- The pivot of a latch lever inside a steel channel, on a garden trailer.
- Datum: inner face of wall A. Wall B's inner face is at 60 mm; both walls are 3 mm thick.
- Wall A has an 8.5 mm hole, wall B an 18.5 mm hole on the same axis. An M8 bolt passes through everything, its head on wall B's side.
- The lever is 6 mm thick with a 14.5 mm hole. Its middle must run at 30 mm, and it must stay free when the bolt is tight.
- A loose ring, cut to suit, fills the space between wall A and the lever.
- The lever pulls across the pivot with up to 860 N.
- Rain and mud; 3,000 a year.

If the bolt simply squeezed the channel, the walls would bend in and pinch the lever. So the sleeve goes in through wall B's large hole, and the bolt clamps it to wall A alone. It is 64 mm long and stands 1 mm proud of wall B, so the bolt's head never touches that wall.

The body is 18 mm across, 0.5 less than its hole. The first 33.3 mm is turned down to a 14 mm spigot for the lever, and the shoulder this leaves sits 0.3 mm from the lever's side. An 8.5 mm bore passes the bolt.

With 860 N at mid-span the spigot sees about 57 MPa, so free-cutting steel is enough. It is turned, drilled and parted from bar, then zinc plated.

The part in CadQuery (millimetres):

```python
"""Pivot sleeve. Passes through one wall of the drawbar; the bolt clamps it to the other. The lever turns on its spigot, between shoulder and collar."""

import cadquery as cq

BAR_T = 3
BAR_W = 66
PIVOT_HOLE = 8.5
LEVER_T = 6
LEVER_PLAY = 0.3
SLEEVE_D = 18
SLEEVE_PROUD = 1
SPIGOT_D = 14
SLEEVE_L, SLEEVE_SPIGOT = BAR_W - BAR_T + SLEEVE_PROUD, (BAR_W + LEVER_T) / 2 - BAR_T + LEVER_PLAY

result = (
    cq.Workplane("XY")
    .circle(SPIGOT_D / 2)
    .extrude(SLEEVE_SPIGOT)
    .faces(">Z")
    .workplane()
    .circle(SLEEVE_D / 2)
    .extrude(SLEEVE_L - SLEEVE_SPIGOT)
    .faces(">Z")
    .workplane()
    .hole(PIVOT_HOLE)
)
```
